- Carries an exoskeleton's right thigh from the hip drive down to a length slide.
- Datum: hip axis, distances down the thigh; depths inboard from the hip gear case's flat mounting face.
- Gear case: M5 threads at 60 and 76 mm, 18.5 mm either side; 4 mm dowels at 68 mm, 21 mm either side. The pattern is turned 7.5° forward.
- Slide: a tongue 43.9 mm wide and 8 mm thick moves 120 mm. Its clamp screws (M5) lie at 232 and 262 mm, 14 mm rearward; its M5 index screw at 247 mm.
- Two 52 mm gearmotors pass 1 mm outside the face.
- Thigh cuff: two M5 screws at 214 mm, 17.5 mm forward and 7.5 mm rearward, on a face 16 mm deep.
- Cover: M4 at 110 and 178 mm, 26 mm either side, 13.5 mm deep.
- Pelvic hub: 48 mm across, with shoulders that must stop the joint.
- Loads: 127 N m at the hip; 610 N along the thigh, 35 mm inboard; 490 N rearward from the thigh cuff, 86 mm inboard.
- 100 a year.

Fore and aft the frame is wide and hardly stressed. The offset foot load bends it sideways, where the motors leave little depth, so stiffness decides the shape. The cuff's pull also twists it, by about 35 N m if the hip takes it all. That is some 45 MPa of shear, which 7075 bears easily, and about 1.5° between head and cuff, or 2 mm at the leg.

I mill it from 7075 plate and hard anodise it, since the tongue slides on it. The body is 13.5 mm thick, with a channel 44 mm wide and 8 mm deep for the tongue. That channel alone has about 5,700 mm⁴ against sideways bending. Two rails, 4 mm thick and standing up outside the motors on 3 mm wings, raise it to about 23,000.

The head is 12 mm thick. Its four M5 screws are countersunk, and its dowel holes are reamed to 4.03 mm, which gives two pins 42 mm apart room to enter. They are plugged during the anodising, which would close them by 0.03 to 0.05 mm, more than their play. A nose 14 mm wide ends 25.5 mm from the axis, 1.5 mm clear of the hub, and meets the shoulders.

A raised pad 24 mm long brings the cuff's seat out to its 16 mm.

The part in build123d (millimetres):

```python
"""Upper thigh frame right.

X runs down the thigh from the hip axis, and Z outward; the gear case's mounting face lies at z = -22.
The frame is drawn as the left one, with Y to the rear, and then mirrored, so that Y points forward in the result.
"""

import math
from build123d import *

PITCH = {2: 0.4, 3: 0.5, 4: 0.7, 5: 0.8, 6: 1, 8: 1.25, 10: 1.5}
CLEARANCE = {2: 2.4, 3: 3.4, 4: 4.5, 5: 5.5, 6: 6.6}
LEAD_IN = 0.3
DRIVE_Z, DRIVE_LEAN = 5, 7.5  # the two motors of a thigh lean apart, so that they pass each other
NECK_BOTTOM = -27
DOWEL_SLIP = 4.03
FRAME_SCREWS = [(x, y) for x in (60, 76) for y in (-18.5, 18.5)]
FRAME_DOWELS = [(68, y) for y in (-21, 21)]
FRAME_FACE, FRAME_FLOOR, FRAME_HEAD, FRAME_BACK = DRIVE_Z + NECK_BOTTOM, -30, -34, -35.5
FRAME_HALF = 30
TONGUE_HALF = 22
FRAME_END = 270
HEAD_END = 88
RAIL_Y, RAIL_T, RAIL_TOP, WING_T = 49, 4, -11.5, 3  # two rails, outside the gearmotors, make the upper frame a deep channel against sideways bending
FRONT_RAIL_X, REAR_RAIL_X = (68, 248), (116, 256)
NOSE_HALF, NOSE_TIP = 7, 25.5
CLAMP_SCREWS_X = (232, 262)
INDEX_X = 247
THIGH_CLAMP_Y = 14
THIGH_INDEX_Y = 0
COVER_SCREWS = [(x, y) for x in (110, 178) for y in (-26, 26)]
CUFF_SEAT_X, CUFF_SEAT = (201, 225), -38  # stands out through the inner cover
CUFF_SCREWS = [(214, y) for y in (-17.5, 7.5)]
UP, DOWN = (0, 0, 1), (0, 0, -1)
FROM_BASE = (Align.CENTER, Align.CENTER, Align.MIN)
CUT = Mode.SUBTRACT


def swung(corners, angle):
    """Corners turned about the origin."""
    return [(*tuple(Vector(c[0], c[1]).rotate(Axis.Z, angle))[:2], *c[2:]) for c in corners]


def outline(corners, inset=0):
    """A face through corners (u, v) or (u, v, radius). inset shrinks a convex outline whose corners are all round."""
    points, arcs = [Vector(c[0], c[1]) for c in corners], []
    for k, corner in enumerate(corners):
        at, radius = points[k], corner[2] if len(corner) > 2 else 0
        back, on = (points[k - 1] - at).normalized(), (points[(k + 1) % len(points)] - at).normalized()
        if not radius:
            arcs.append([at])
            continue
        half, middle = math.acos(back.dot(on)) / 2, (back + on).normalized()
        centre, reach = at + middle * (radius / math.sin(half)), radius / math.tan(half)
        arcs.append([centre + (p - centre) * (1 - inset / radius) for p in (at + back * reach, centre - middle * radius, at + on * reach)])
    edges = []
    for arc, following in zip(arcs, arcs[1:] + arcs[:1]):
        edges += [Edge.make_three_point_arc(*arc)] if len(arc) > 1 else []
        edges.append(Edge.make_line(arc[-1], following[0]))
    face = Face(Wire(edges))
    return face if face.normal_at().Z > 0 else -face


def oblong(u0, u1, v0, v1, radius=0):
    return outline([(u0, v0, radius), (u1, v0, radius), (u1, v1, radius), (u0, v1, radius)])


def slab(face, low, high, mode=Mode.ADD, plane=Plane.XY):
    """Extrudes a face between two heights over a plane."""
    return extrude(face.moved(plane.offset(low).location), amount=high - low, dir=plane.z_dir, mode=mode)


def rods(points, way, d, length, mode=Mode.ADD):
    with Locations(*[Plane(p, z_dir=way).location for p in points]):
        Cylinder(d / 2, length, align=FROM_BASE, mode=mode)


def drilled(points, way, d, depth, mouth=0):
    """Holes from points along way, with a 90 degree chamfer of that width at the mouth."""
    rods(points, way, d, depth, CUT)
    if mouth:
        with Locations(*[Plane(p, z_dir=way).location for p in points]):
            Cone(d / 2 + mouth, d / 2, mouth, align=FROM_BASE, mode=CUT)


def tapped(points, way, d, depth):
    """Blind threads, with the core hole two and a half pitches deeper."""
    drilled(points, way, d, depth)
    drilled(points, way, round(d - PITCH[d], 1), depth + 2.5 * PITCH[d])


def countersunk(points, way, d, depth):
    drilled(points, way, CLEARANCE[d], depth, (2.24 * d - CLEARANCE[d]) / 2)  # ISO 10642


def at_z(points, z):
    return [(x, y, z) for x, y in points]


def frame_head():
    """The end of a thigh frame under a gear case, with the nose that stops the joint."""
    side = [(NOSE_TIP, NOSE_HALF, 3), (38, NOSE_HALF, 7), (52, 26, 6)]
    return swung([*side[::-1], *[(x, -y, r) for x, y, r in side]], -DRIVE_LEAN)


def frame_fixings():
    countersunk(at_z(swung(FRAME_SCREWS, -DRIVE_LEAN), FRAME_HEAD), UP, 5, FRAME_FACE - FRAME_HEAD)
    drilled(at_z(swung(FRAME_DOWELS, -DRIVE_LEAN), FRAME_FACE), DOWN, DOWEL_SLIP, 5.5, LEAD_IN)


def slide_channel(back, floor, clamp_y, index_y):
    """Holes of the two clamp screws and the index screw."""
    countersunk([(x, clamp_y, back) for x in CLAMP_SCREWS_X], UP, 5, floor - back)
    drilled([(INDEX_X, index_y, back)], UP, 5, floor - back)


def make_upper_thigh_frame_left():
    with BuildPart() as frame:
        slab(outline([(HEAD_END - 4, FRAME_HALF, 7), *frame_head(), *[(x, -RAIL_Y) for x in FRONT_RAIL_X], (FRAME_END, -FRAME_HALF), (FRAME_END, FRAME_HALF),
                      *[(x, RAIL_Y) for x in REAR_RAIL_X[::-1]]]), FRAME_BACK, FRAME_FACE)
        slab(oblong(0, FRAME_END, -RAIL_Y, -FRAME_HALF - 3), FRAME_BACK, FRAME_FLOOR, CUT)  # clear of the cover's front facet
        for side, (start, end), under in ((-1, FRONT_RAIL_X, FRAME_FLOOR), (1, REAR_RAIL_X, FRAME_BACK)):
            slab(oblong(REAR_RAIL_X[0], FRAME_END + 20, side * FRAME_HALF, side * (RAIL_Y - RAIL_T), 7), under + WING_T, FRAME_FACE, CUT)
            slab(oblong(end, FRAME_END, side * FRAME_HALF, side * RAIL_Y), under + WING_T, FRAME_FACE, CUT)
            slab(oblong(start, end, side * (RAIL_Y - RAIL_T), side * RAIL_Y), FRAME_FACE, RAIL_TOP)
        slab(oblong(*CUFF_SEAT_X, -FRAME_HALF, FRAME_HALF), CUFF_SEAT, FRAME_BACK)
        slab(oblong(0, HEAD_END, -50, 50), FRAME_BACK, FRAME_HEAD, CUT)  # room for the edge of the hip's cloth cover, inboard of the head
        slab(oblong(HEAD_END + 7, FRAME_END + 20, -TONGUE_HALF, TONGUE_HALF, 7), FRAME_FLOOR, FRAME_FACE, CUT)
        frame_fixings()
        slide_channel(FRAME_BACK, FRAME_FLOOR, THIGH_CLAMP_Y, THIGH_INDEX_Y)
        tapped(at_z(COVER_SCREWS, FRAME_BACK), UP, 4, 8)
        drilled(at_z(CUFF_SCREWS, CUFF_SEAT), UP, 5, FRAME_FLOOR - CUFF_SEAT)
    return frame.part


part = make_upper_thigh_frame_left()

with BuildPart() as right:
    add(part)
    mirror(about=Plane.XZ, mode=Mode.REPLACE)

result = right.part
```
